- Job: clamp a wheel's gearbox to the inside of a machine's 15 mm side plate, from outside. Distances are from that plate's outer face, on the axle's centre.
- Screws: four M8 × 35 countersunk, on a 95 mm circle at 45°, through 9 mm holes in the plate. The gearbox threads are 15 mm deep.
- Axle: a 34 mm collar turns in the plate's 40 mm opening and runs on outward.
- Room: the tyre's inner face turns 20 mm out.
- Loads: up to 4000 N on the wheel, whose middle is 70 mm out, and 180 N m of drive torque.
- Mud, water and concrete dust.
- 400 a year.

What matters here is a flat, stiff seat for four screw heads. A square of 8 mm S235 plate does it, laser-cut, countersunk and zinc-plated.

The wheel load acts 85 mm from the gearbox's face, so it tips the gearbox with 4000 × 0.085 = 340 N m. Over the screws' 67 mm spacing, each of two screws pulls about 2.5 kN. The heads sink about 4.5 mm and leave 3.5 mm of plate under them.

With 8 mm here and 15 mm of side plate, a 35 mm screw reaches 12 mm into the gearbox, short of the thread's end.

The centre hole is 35 mm. It closes the plate's 40 mm opening to a gap of 0.5 mm round the collar, which keeps coarse dirt off the gearbox's seal. The outline is 122 mm square with rounded corners, and its flush face stays 12 mm from the tyre.

The part in CadQuery (millimetres):

```python
"""Axle flange."""

import cadquery as cq

CLEAR = {3: 3.4, 4: 4.5, 5: 5.5, 6: 6.6, 8: 9, 10: 11, 12: 13.5}
SINK = 2.24  # ISO 10642 head over its thread
REDUCER_PCD = 95
AXLE_FLANGE = 122
AXLE_FLANGE_T = 8


flange = (
    cq.Workplane("XY")
    .box(AXLE_FLANGE, AXLE_FLANGE, AXLE_FLANGE_T, centered=(True, True, False))
    .edges("|Z")
    .fillet(10)
    .faces(">Z")
    .workplane(origin=(0, 0, AXLE_FLANGE_T))
    .hole(2 * 17.5)
    .faces(">Z")
    .workplane(origin=(0, 0, AXLE_FLANGE_T))
    .polarArray(REDUCER_PCD / 2, 45, 360, 4)
    .cskHole(CLEAR[8], SINK * 8, 90)
)

result = flange
```
